This tank carries 10 litres of pesticide or fertiliser under a multicopter. Zero is the middle of the body plate's underside; x is forward, depths go down.

- Above: four rubber buffers at x, y = ±62, reaching to depth 9.
- Below: rubber cushions at x = ±118, y = ±58, their tops at depth 131.
- Legs lean past at x = ±118, 15 degrees outward on the way down. The rubber on each, 27 across, centres on y = ±117 at depth 88.
- Pump: 62 across at x = -185, to depth 73.
- Boom hinges: x = -4, y = ±162, 18 across, down to depth 23 and again from 134.
- Ground: depth 320. The outlet stub and elbow need 71 of that.

The filler collar (46 hole, 56 flange) must clear the plate's edge at x = 181 under a 60 mm cap. The outlet stub (20 hole, 32 flange) goes at the lowest point. Flight reaches 2 g. 60 a year.

The legs leave too little room for a box, so the tank is a cross. Four lobes stand out between the legs, and the leg rubbers sit in the notches. Roof and floor, at depths 9 and 131.5, bear on the buffers and cushions, so no bracket is fixed to the plastic.

HDPE resists the chemicals and can be welded to collar and stub. Rotational moulding gives a seamless hollow part from a cheap mould, which suits 60 a year. It asks for generous corners: 23 on the edges, 27 and 40 on the lobes. The notches get 8 and the spout's rim 6. Where the spout meets the nose the model is still sharp, and a crack could start there: that joint must be rounded by 8 before the mould is made. The mould parts along the tank's length. The wall is 2.6.

A funnel sloping 25 degrees leads to a flat for the outlet. At the nose a spout carries the filler to x = 213, clear of the plate. A groove 4 deep across the roof stiffens it against warping. Both holes are bored afterwards in a jig. By my sum it holds about 10 litres to the brim, to be checked with water.

The model, in build123d:

```python
"""Tank. z = 0 lies 22 above the underside of the body plate, so a depth in the brief is -22 - z."""

import math
from collections import namedtuple
from functools import cache
from build123d import *

TANK_TOP, TANK_BOTTOM, TANK_WALL, TANK_EDGE_R, LOBE_R, TAIL_LOBE_R, NOTCH_R = -31, -153.5, 2.6, 23, 40, 27, 8
TANK_SHOULDER = (160, 142, 152, 105, 88)  # reach of nose, tail and sides; half widths of side and end lobes
TANK_BELT = (168, 154, 162, 105, 109)
FUNNEL_R, FUNNEL_TIP_R, FUNNEL_TIP = 100, 17, -192
ROOF_RIB_R, ROOF_RIB_DEPTH = 25, 4  # keeps the roof from warping
FILLER_X, FILLER_Z, SPOUT_R, SPOUT_EDGE_R, SPOUT_FLARE, SPOUT_FOOT = 213, -33, 34, 6, 20, (118, -120)
FILLER_HOLE = 46
OUTLET_HOLE = 20
PORT_THREAD = 12
PORT_PITCH = 1.5
Y = Vector(0, 1, 0)
Z = Vector(0, 0, 1)
ON_BASE = (Align.CENTER, Align.CENTER, Align.MIN)
PITCH = {3: 0.5, 4: 0.7, 5: 0.8, 6: 1, 8: 1.25, PORT_THREAD: PORT_PITCH}
Bore = namedtuple("Bore", "at along d depth kind through lead", defaults=("drill", True, 0))


def core_depth(hole):
    """How deep the core hole of a blind thread is drilled."""
    return hole.depth + 3 * PITCH[hole.d]


def rod(at, along, d, length, mode=Mode.ADD):
    with Locations(Plane(at, z_dir=along)):
        Cylinder(d / 2, length, align=ON_BASE, mode=mode)


def cut_holes(holes):
    for hole in holes:
        rod(hole.at, hole.along, hole.d, hole.depth, Mode.SUBTRACT)
        if hole.kind == "tap" and not hole.through:
            rod(hole.at, hole.along, hole.d - PITCH[hole.d], core_depth(hole), Mode.SUBTRACT)
        if hole.lead:
            with Locations(Plane(hole.at, z_dir=hole.along)):
                Cone(hole.d / 2 + hole.lead, hole.d / 2 - 0.2, hole.lead + 0.2, align=ON_BASE, mode=Mode.SUBTRACT)


def spin(points, mode=Mode.ADD):
    """Revolves an outline of (radius, z) about z."""
    with BuildSketch(Plane.XZ) as section:
        Polygon(*points, align=None)
    revolve(section.sketch, Axis.Z, mode=mode)


def corners_near(sketch, spots):
    return [sketch.vertices().sort_by_distance((x, y, 0))[0] for x, y in spots]


def tank_section(z, sizes, inset):
    nose, tail, side, wx, wy = (v - inset for v in sizes)
    half = [(nose, wy), (wx, wy), (wx, side), (-wx, side), (-wx, wy), (-tail, wy)]
    with BuildSketch() as cross:
        Polygon(*half, *((x, -y) for x, y in half[::-1]), align=None)
        notches = [(x, y) for x in (-wx, wx) for y in (-wy, wy)]
        lobes = [p for x, y in half for p in ((x, y), (x, -y)) if p not in notches]
        fillet(corners_near(cross, [p for p in lobes if p[0] != -tail]), LOBE_R - inset)
        fillet(corners_near(cross, [p for p in lobes if p[0] == -tail]), TAIL_LOBE_R - inset)
        fillet(corners_near(cross, notches), NOTCH_R + inset)
    return Pos(0, 0, z) * cross.face()


def spout_section(z, x, radius):
    flare, back = math.radians(SPOUT_FLARE), 85
    side = (x + radius * math.sin(flare), radius * math.cos(flare))
    wide = side[1] + (side[0] - back) * math.tan(flare)
    with BuildSketch() as beak:
        with BuildLine():
            Polyline(side, (back, wide), (back, -wide), (side[0], -side[1]))
            ThreePointArc((side[0], -side[1]), (x + radius, 0), side)
        make_face()
    return Pos(0, 0, z) * beak.face()


@cache
def tank_form(wall=0.0):
    """The tank's solid form, or with a wall the room inside it."""
    turns = [math.radians(a) for a in range(0, 91, 15)]
    edge, lip = TANK_EDGE_R - wall, SPOUT_EDGE_R - wall
    belt = [tank_section(TANK_BOTTOM + TANK_EDGE_R - edge * math.sin(t), TANK_BELT, TANK_EDGE_R - edge * math.cos(t)) for t in turns]
    shoulder = [tank_section(TANK_TOP - TANK_EDGE_R + edge * math.sin(t), TANK_SHOULDER, TANK_EDGE_R - edge * math.cos(t)) for t in turns]
    brim = [spout_section(FILLER_Z - SPOUT_EDGE_R + max(lip * math.sin(t), wall / 4), FILLER_X, SPOUT_R - SPOUT_EDGE_R + lip * math.cos(t)) for t in turns[::2]]
    slope = math.atan2(TANK_BOTTOM - FUNNEL_TIP, FUNNEL_R - FUNNEL_TIP_R)
    shift = wall * math.tan(slope / 2)
    with BuildPart() as part:
        loft(belt)
        loft([belt[0], shoulder[0]], ruled=True)
        loft(shoulder)
        with BuildPart():
            loft(brim)
            loft([spout_section(SPOUT_FOOT[1], SPOUT_FOOT[0] - wall, SPOUT_R - wall), brim[0]], ruled=True)
        spin([(0, FUNNEL_TIP + wall), (FUNNEL_TIP_R - shift, FUNNEL_TIP + wall), (FUNNEL_R - shift + 5 / math.tan(slope), TANK_BOTTOM + wall + 5), (0, TANK_BOTTOM + wall + 5)])
        rod((0, -200, TANK_TOP + ROOF_RIB_R - ROOF_RIB_DEPTH), Y, 2 * (ROOF_RIB_R + wall), 400, Mode.SUBTRACT)
    return part.part


TANK_HOLES = [Bore((FILLER_X, 0, FILLER_Z), -Z, FILLER_HOLE, TANK_WALL + 1, "mill"), Bore((0, 0, FUNNEL_TIP), Z, OUTLET_HOLE, TANK_WALL + 1, "mill")]

with BuildPart() as part:
    add(tank_form())
    add(tank_form(TANK_WALL), mode=Mode.SUBTRACT)
    cut_holes(TANK_HOLES)

result = part.part
```
